A river stone of about 1.45 kg, unworked, has to lie at the right height to be slapped by whirling imitation leather flaps. Three supports hold it, and there are two stones, so six supports are made a year.

Heights count from the top of the base plate.
- The flaps fly at 157 mm.
- The stone is widest roughly 40 to 55 mm above its seat, and the flaps should meet it there.
- The three supports stand on a circle of 36 mm radius. The stone's rounded underside settles between them and is only laid on, so it can be lifted off.
- The base plate is 15 mm thick, with a 5.5 mm hole under each support. An M5 screw comes up through it and reaches 10 mm in.
- Load: 5 N of weight each, plus light sideways slaps.

The flap height settles the length: 157 mm less 40 to 55 mm leaves 102 to 117 mm. At 105 mm the flaps meet the stone 52 mm above its seat.

The post is sawn from 12 mm hexagon aluminium bar, faced and tapped M5. Hexagon bar can be held with a spanner while the screw is tightened from below; a round post would turn. The sharp upper edge also gives the rough stone something to catch on, so it needs no fixing. The thread is 15 mm deep, so the screw's 10 mm never reaches the end. Both ends are tapped alike, so either can go down.

Strength decides nothing here: 5 N on about 105 mm², the section at the thread, is negligible.

CAD program (FreeCAD, mm):

```python
"""Rock post."""

import math
import FreeCAD as App
import Part
from FreeCAD import Vector

PITCH = {5: 0.8}
POST_AF, POST_THREAD = 12, 15  # hexagon bar, tapped M5 at both ends
ROCK_POST_L = 105


def sin(degrees):
    return math.sin(math.radians(degrees))


def cos(degrees):
    return math.cos(math.radians(degrees))


def drill_depth(d, thread):
    return thread + 3 * PITCH[d]


def tapped(d, thread):
    """A blind tapped hole from z = 0 down, with its tap drill and point."""
    core, deep = (d - PITCH[d]) / 2, drill_depth(d, thread)
    down = Vector(0, 0, -1)
    hole = Part.makeCylinder(d / 2, thread, Vector(0, 0, 0), down)
    drill = Part.makeCylinder(core, deep - thread, Vector(0, 0, -thread), down)
    point = Part.makeCone(core, 0, core * cos(59) / sin(59), Vector(0, 0, -deep), down)
    return hole.multiFuse([drill, point]).removeSplitter()


def make_post(length):
    radius = POST_AF / 2 / cos(30)
    corners = [Vector(radius * cos(60 * i), radius * sin(60 * i), 0) for i in range(6)]
    hexagon = Part.Face(Part.makePolygon(corners + corners[:1]))
    post = hexagon.extrude(Vector(0, 0, length))
    hole = tapped(5, POST_THREAD)
    top = hole.translated(Vector(0, 0, length))
    bottom = hole.rotated(Vector(0, 0, 0), Vector(1, 0, 0), 180)
    return post.cut(top).cut(bottom)


rock_post = make_post(ROCK_POST_L)

result = rock_post
Part.show(result)
```
